In an overload clutch, this flange takes torque from spring-loaded balls and passes it to a pulley. Heights are from the face that the pulley bolts to.

- Pulley: bore 75, eight M6 screws on an 85 circle, entering from below.
- Bearing: outside 75, upper face at 5.6. It centres the flange and takes its thrust on the outer ring, whose face spans 66 to 75. The inner ring, 54 across, must stay free.
- Twenty 8 mm balls on a 68 circle, held by a hub collar whose underside is at 10.5. Seated centres at 12.2.
- The balls must climb out either way, rising 1.6 to 2.0 mm onto a flat track, at 100 Nm under 2,200 N of thrust (greased, friction 0.08).
- A dust skirt, 94 outside, ends at 8.0.
- Outside diameter up to 105.
- Peak load 2,700 N and 120 Nm. 1,500 a year.

The seats decide this part. Each is a 4.6 mm hole with an R2 mouth: the ball touches at 46° and rises (4 + 2) × (1 − cos 46°) = 1.8 mm, with no edge to batter. The holes are 2.5 mm deep, which leaves 0.7 mm under the ball for grease and 1.9 mm of steel above the bearing pocket.

31CrMoV9 is turned from tube, and all seats are cut in one set-up so that the balls share the load. Nitriding hardens the track without a quench that would move them. The track is then ground and polished.

The track stands at 10.0, 0.5 mm under the collar. Its 57 mm bore clears the bearing's inner ring and leaves a shoulder for the outer one. The 95 mm flange is 7.5 mm thick, enough for M6 threads right through and 0.5 mm short of the skirt.

The model, in build123d:

```python
"""Output flange, with the pulley's face at height 0.

Heights that end in _Z are counted from the hub's lower end, 11 mm below that face.
"""

import math
from build123d import *

EDGE = 0.6  # chamfer of the outer rims
BREAK = 0.3  # chamfer of inner edges
BEARING_D = 75
BEARING_W = 10
BEARING_Z = 6.6
BEARING_TIGHT = 0.01  # k5 on the hub, M6 in the flange; shoulders and spring thrust hold it
SHOULDER_Z = BEARING_Z + BEARING_W
BALLS = 20
BALL_CIRCLE = 68
TRACK_Z = 21
SEAT_HOLE, SEAT_R, SEAT_DEPTH = 4.6, 2, 2.5  # the blind floor keeps grease under the ball
FLANGE_D, FLANGE_T, FLANGE_Z = 95, 7.5, 11
TRACK_D, TRACK_BORE, FLANGE_FILLET = 78, 57, 0.5
MOUNT_HOLES, MOUNT_CIRCLE = 8, 85  # M6 for the pulley; its screws may go in 6 to 15 mm, between collar and skirt
TRACK_H, POCKET_H = TRACK_Z - FLANGE_Z, SHOULDER_Z - FLANGE_Z
M6, M6_SINK = 6, 7.4


def half_section(*corners):
    """The outline of a turned piece, from corners given as (diameter, height)."""
    return Polygon(*[(d / 2, z) for d, z in corners], align=None)


def rims(piece, *places):
    """The circular edges at the given (diameter, height)."""
    circles = piece.edges().filter_by(GeomType.CIRCLE)
    return [e for e in circles if any(math.dist((2 * e.radius, e.arc_center.Z), place) < 1e-3 for place in places)]


pocket_d = BEARING_D - BEARING_TIGHT
with BuildPart() as flange:
    with BuildSketch(Plane.XZ):
        half_section((pocket_d, 0), (FLANGE_D, 0), (FLANGE_D, FLANGE_T), (TRACK_D, FLANGE_T), (TRACK_D, TRACK_H),
                     (TRACK_BORE, TRACK_H), (TRACK_BORE, POCKET_H), (pocket_d, POCKET_H))
    revolve(axis=Axis.Z)
    chamfer(rims(flange, (FLANGE_D, 0), (FLANGE_D, FLANGE_T), (pocket_d, 0)), EDGE)
    chamfer(rims(flange, (TRACK_D, TRACK_H), (TRACK_BORE, TRACK_H), (TRACK_BORE, POCKET_H)), BREAK)
    fillet(rims(flange, (TRACK_D, FLANGE_T), (pocket_d, POCKET_H)), FLANGE_FILLET)
    with Locations((0, 0, TRACK_H)), PolarLocations(BALL_CIRCLE / 2, BALLS):
        Hole(SEAT_HOLE / 2, SEAT_DEPTH)
    fillet(rims(flange, (SEAT_HOLE, TRACK_H)), SEAT_R)
    with Locations(-Plane.XY), PolarLocations(MOUNT_CIRCLE / 2, MOUNT_HOLES):
        CounterSinkHole(M6 / 2, M6_SINK / 2, FLANGE_T, counter_sink_angle=90)

result = flange.part
```
